Under a floor robot, a door closes the battery's bay and carries the pack, and an owner with an ordinary screwdriver must be able to open it. From the middle of the bay and the robot's flat underside: the opening is 57.6 x 71.6 mm with 2 mm corners; along its longer direction, a pocket 10.1 mm wide runs out at each end to 48 from the middle; in each, 43 out, the chassis has a seat 5 mm up, with a pilot hole for a 2.9 mm screw (head 5.5 wide, 2.4 high). The pack, 56 x 70 mm and 140 g, has its lower face 2.5 mm up, and foam above presses it down, in all with 12 N at rest and perhaps 25 when the robot is set down hard; 100,000 doors a year.

The pack's height fixes the thickness: a 2.5 mm ABS plate lies flush with the underside and touches the pack. At 57 x 71 mm it has 0.3 mm of play all round, so it drops in without searching.

A round-ended ear, 9.5 mm wide, runs into each pocket. Half of 25 N acts on it, with 7.5 mm from the door's edge to the screw: 12.5 x 7.5 / 9.9 = 9.5 MPa, well within what ABS bears.

The seats lie 2.5 mm above the plate, so each ear has a boss that reaches up to them. That height is useful, because the screw's head can sink into it. A recess 2.8 mm deep hides the head, so nothing catches on a rug, and 2.2 mm of plastic remain under it. Two screws are enough, since the pockets already keep the door from shifting.

The model, in OpenSCAD:

```openscad
// Battery door, drawn where it sits in the robot: the middle of the bay is at x = -62, y = 0, the flat underside at z = 15, and z runs up into the robot.

$fn = 96;
eps = 0.01;

SIDES = [-1, 1];
WALL = 2.5;
CLEAR = 3.2;
EAR_D = 9.5;
BELLY = 15;
FLOOR = BELLY + WALL;
BATTERY_X = -62;
BATTERY = [56, 70, 19];
BAY_PLAY = 0.5;
DOOR_SCREW_Y = 43;

BAY = [for (size = [BATTERY.x, BATTERY.y]) size + 2 * (BAY_PLAY + 0.3)];
DOOR_SCREWS = [for (side = SIDES) [BATTERY_X, side * DOOR_SCREW_Y]];
DOOR_SEAT = FLOOR + WALL;

// A rectangle around the origin, with rounded corners.
module pad(size, corner) {
    offset(r = corner)
        square([size.x - 2 * corner, size.y - 2 * corner], center = true);
}

// A slot along x, from centre to centre.
module stadium(x0, x1, r) {
    hull()
        for (x = [x0, x1])
            translate([x, 0])
                circle(r);
}

// A round boss of diameter d at z0, drafted toward z1.
module peg(d, z0, z1, angle) {
    translate([0, 0, z0])
        cylinder(h = z1 - z0, r1 = d / 2, r2 = d / 2 - (z1 - z0) * tan(angle));
}

// A straight hole from z0 to z1, open at both ends.
module bore(d, z0, z1) {
    translate([0, 0, z0 - eps])
        cylinder(h = z1 - z0 + 2 * eps, d = d);
}

module door() {
    difference() {
        union() {
            translate([0, 0, BELLY])
                linear_extrude(FLOOR - BELLY) {
                    translate([BATTERY_X, 0])
                        pad([BAY.x - 0.6, BAY.y - 0.6], 2);
                    for (p = DOOR_SCREWS)
                        translate(p)
                            rotate(p.y < 0 ? 90 : -90)
                                stadium(0, 8, EAR_D / 2);
                }
            for (p = DOOR_SCREWS)
                translate(p)
                    peg(EAR_D - 0.4, FLOOR, DOOR_SEAT, 2);
        }
        for (p = DOOR_SCREWS)
            translate(p) {
                peg(6.3 + 2 * eps * tan(2), BELLY - eps, BELLY + 2.8, 2);
                bore(CLEAR, BELLY, DOOR_SEAT);
            }
    }
}

door();
```
